Protect the inner leading edge of a foam drone wing, right side, against twigs, stubble and handling; 6,000 are needed each year. The wing starts 56 mm from the centreline, where its leading edge is at station 231 behind the nose, 7 mm above a flat underside, with the section rising to 22.5 mm. By 289 mm out the leading edge has moved back to station 237, 4.5 mm above the underside, and the section is 20.5 mm thick. The underside falls by 0.8° towards the tip, which is 3.25 mm over this length. On the underside a glued seam runs 8 mm behind the leading edge along this whole length, and it should not be left to catch on things. The part sits in the airstream and in sun, so it must add little thickness or mass.

A hard skin over soft foam spreads a twig's blow, and it need not be thick. I vacuum-form it from 0.6 mm ASA sheet, which comes out at 0.5 mm and stands sunlight. A long channel this thin would be hard to fill by injection, and the forming tool is just a copy of the wing's nose.

The inside follows the foam exactly, so it can be glued over its full area and adds only a 0.5 mm step. It runs from the root for about 242 mm. At its back edge it reaches station 248, 17 mm behind the leading edge at the root, above and below. That covers the seam, which lies at 8 mm, with 9 mm to spare there, so grass cannot lift the panel's front edge. The outer end is cut at a slant, which crosses the seam about 291 mm out. That is 2 mm past the 289 mm that should be covered, and leaves a little for routing and gluing to stray. With the end 10 mm further in, the slant would leave about the last 7 mm of the seam bare. The whole outline is routed after forming.

The model, in build123d:

```python
"""Right guard, placed as on the aircraft.

x is 0 on the centreline and negative along the right wing, y runs back from the nose,
and z runs up, with the wing's flat underside at 90.5 at the root.
"""

from functools import cache
from math import radians, tan
from build123d import *

CENTRE_Z = 90.5
ROOT_X, TIP_X, TE_Y, TE_T = 56, 441, 400, 3  # trailing edge 3 thick
WING_Z, ANHEDRAL = CENTRE_Z, 0.8
WING = [(56, 231, 7, 22.5), (167, 232.5, 6.5, 22), (250, 234, 5.5, 21.5), (289, 237, 4.5, 20.5), (332, 244, 3.5, 19),
        (366, 251, 3, 17.5), (410, 264, 2.5, 15.5), (441, 275, 2.5, 13.5)]
KNEE, KNEE_T = 38, (12.5, 8.5)  # the straight wedge ahead of the trailing edge; thickness at root and tip
DROOP_X, DROOP_Z, DROOP = 446, 82.5, 19
GUARD_X, GUARD_BACK, GUARD_SLANT, GUARD_T = 299, 17, 12, 0.5  # formed from 0.6 sheet; the slanted end crosses the seam at 291


def fair(rows, at):
    """The row at a station, on smooth curves that pass through the rows and never overshoot them."""
    k = min(max(sum(r[0] <= at for r in rows) - 1, 0), len(rows) - 2)
    step = rows[k + 1][0] - rows[k][0]
    t, row = (at - rows[k][0]) / step, [at]
    for i in range(1, len(rows[0])):
        rates = [(b[i] - a[i]) / (b[0] - a[0]) for a, b in zip(rows, rows[1:])]
        slopes = [rates[0], *(2 * p * q / (p + q) if p * q > 0 else 0 for p, q in zip(rates, rates[1:])), rates[-1]]
        row.append((1 + 2 * t) * (1 - t) ** 2 * rows[k][i] + t * (1 - t) ** 2 * step * slopes[k]
                   + t * t * (3 - 2 * t) * rows[k + 1][i] + t * t * (t - 1) * step * slopes[k + 1])
    return row


def between(a, b, at):
    """The value at a station on the straight line through two (station, value) points."""
    return a[1] + (b[1] - a[1]) * (at - a[0]) / (b[0] - a[0])


def spaced(first, last, count):
    return [first + (last - first) * k / (count - 1) for k in range(count)]


def plan_prism(outline, z0, z1):
    return Solid.extrude(Face(Wire.make_polygon([(x, y, z0) for x, y in outline])), (0, 0, z1 - z0))


def foil_side(x, nose, crest, knee, tail):
    """One side of a section as (y, z): a round nose, a crest and a straight run from the knee to the tail."""
    run, rise, fall = crest[0] - nose[0], crest[1] - nose[1], (knee[0] - crest[0]) / 3
    slope = (tail[1] - knee[1]) / (tail[0] - knee[0])
    curves = [[nose, (nose[0], nose[1] + 0.5 * rise), (nose[0] + 0.4 * run, crest[1]), crest],
              [crest, (crest[0] + fall, crest[1]), (knee[0] - fall, knee[1] - fall * slope), knee]]
    return [*(Edge.make_bezier(*(Vector(x, *p) for p in c)) for c in curves), Edge.make_line((x, *knee), (x, *tail))]


def wing_under(x):
    if x <= TIP_X:
        return WING_Z - (x - ROOT_X) * tan(radians(ANHEDRAL))
    if x < DROOP_X:
        return between((TIP_X, wing_under(TIP_X)), (DROOP_X, DROOP_Z), x)
    return DROOP_Z - (x - DROOP_X) * tan(radians(DROOP))


def knee_thickness(x):
    return between((ROOT_X, KNEE_T[0]), (TIP_X, KNEE_T[1]), x)


def wing_sides(x, edge, nose, thick):
    low, chord = wing_under(x), TE_Y - edge
    knee_y = TE_Y - min(KNEE, chord / 3)
    knee_t = knee_thickness(x) if x <= TIP_X else TE_T + (thick - TE_T) * 0.55
    return (foil_side(x, (edge, low + nose), (edge + 0.3 * chord, low + thick), (knee_y, low + knee_t), (TE_Y, low + TE_T)),
            foil_side(x, (edge, low + nose), (edge + 0.18 * chord, low), (knee_y, low), (TE_Y, low)))


def guard_section(x, inner, outer):
    """A band round the wing's nose, from so far to so far off the foam."""
    top, under = (side[0] for side in wing_sides(*fair(WING, x)))
    spots = [(e.position_at(t, PositionMode.PARAMETER), e.tangent_at(t, PositionMode.PARAMETER) * way)
             for e, way, ts in ((under, -1, (0.95, 0.75, 0.55, 0.35, 0.17)), (top, 1, (0, 0.08, 0.18, 0.3, 0.45, 0.6))) for t in ts]
    lines = [Edge.make_spline([p + Vector(0, -d.Z, d.Y) * off for p, d in spots]) for off in (inner, outer)]
    return Wire([lines[0], Edge.make_line(lines[0] @ 1, lines[1] @ 1), lines[1], Edge.make_line(lines[1] @ 0, lines[0] @ 0)])


def guard_outline():
    back = WING[0][1] + GUARD_BACK
    return [(ROOT_X + 0.5, 200), (GUARD_X + 3, 200), (GUARD_X - 1, fair(WING, GUARD_X)[1] + 3), (GUARD_X - GUARD_SLANT, back), (ROOT_X + 0.5, back)]


@cache
def make_left_guard():
    with BuildPart() as guard:
        add(Solid.make_loft([guard_section(x, 0, GUARD_T) for x in spaced(ROOT_X, GUARD_X + 6, 8)]))
        add(plan_prism(guard_outline(), 70, 130), mode=Mode.INTERSECT)
    return guard.part


piece = make_left_guard()

with BuildPart() as part:
    add(piece.mirror(Plane.YZ))

result = part.part
```
